- This part holds one side of the entry roller under a pallet truck's fork tip. It must also get the tip over a pallet's bottom board, 22 mm thick, when the empty truck is pushed in.
- Datum: the roller's axis, 20.5 mm above the floor.
- Roller: 34 mm diameter, turning on a sleeve 14 mm in diameter and 36 mm long. An M10 bolt clamps the sleeve between two brackets.
- The fork's flat underside is 54.7 mm above the axis. The fork's tip is 75 mm ahead of it.
- The load wheels reach to about 50 mm behind the axis.
- Load: about 250 N per fork from the empty truck (estimate), plus knocks against boards.
- Dry concrete and rough wood.
- Four per truck, 8,000 a year.

The board's top lies 1.5 mm above the roller's axis, so the roller would only butt against it. The bracket itself has to do the climbing.

Its front edge is a skid at 24 degrees. It starts 26.8 mm above the floor, which clears a 22 mm board, and falls over 49 mm of length to 5 mm. That fits behind the fork's tip. The sole then lies 1.5 mm higher than the roller's lowest point, so once the tip is up, the roller carries it and the steel no longer drags. The sole's rear corner has a 10 mm radius, so that it doesn't catch on a board on the way out.

The shape is flat, so it is laser-cut from 4.76 mm S355 and welded to the fork along a 55 mm top edge. A 10.5 mm hole takes the bolt.

CAD program (FreeCAD, mm):

```python
"""Roller bracket. Its front edge is a skid that lifts the fork's tip over a pallet's bottom board, onto the entry roller."""

from math import radians, tan

import FreeCAD as App
import Part
from FreeCAD import Vector

T5 = 4.76
FORK_TOP = 80
UNDERSIDE = FORK_TOP - T5
ENTRY_Z = 20.5
ENTRY_D = 34
BOLT_HOLE = 10.5
SKID_L, SKID_ANGLE = 49, 24

top, sole = UNDERSIDE - ENTRY_Z, 1.5 - ENTRY_D / 2
x, z = 7 + SKID_L, sole + SKID_L * tan(radians(SKID_ANGLE))
outline = [(-25, top), (-12, sole), (7, sole), (x, z), (x, z + 8), (30, top)]
points = [Vector(px, py, -T5 / 2) for px, py in outline]
bracket = Part.Face(Part.makePolygon(points + points[:1])).extrude(Vector(0, 0, T5))

corner = Vector(-12, sole, 0)
heel = min(bracket.Edges, key=lambda e: e.CenterOfMass.distanceToPoint(corner))
bracket = bracket.makeFillet(10, [heel])

bracket = bracket.cut(Part.makeCylinder(BOLT_HOLE / 2, T5, Vector(0, 0, -T5 / 2)))

result = bracket
Part.show(result)
```
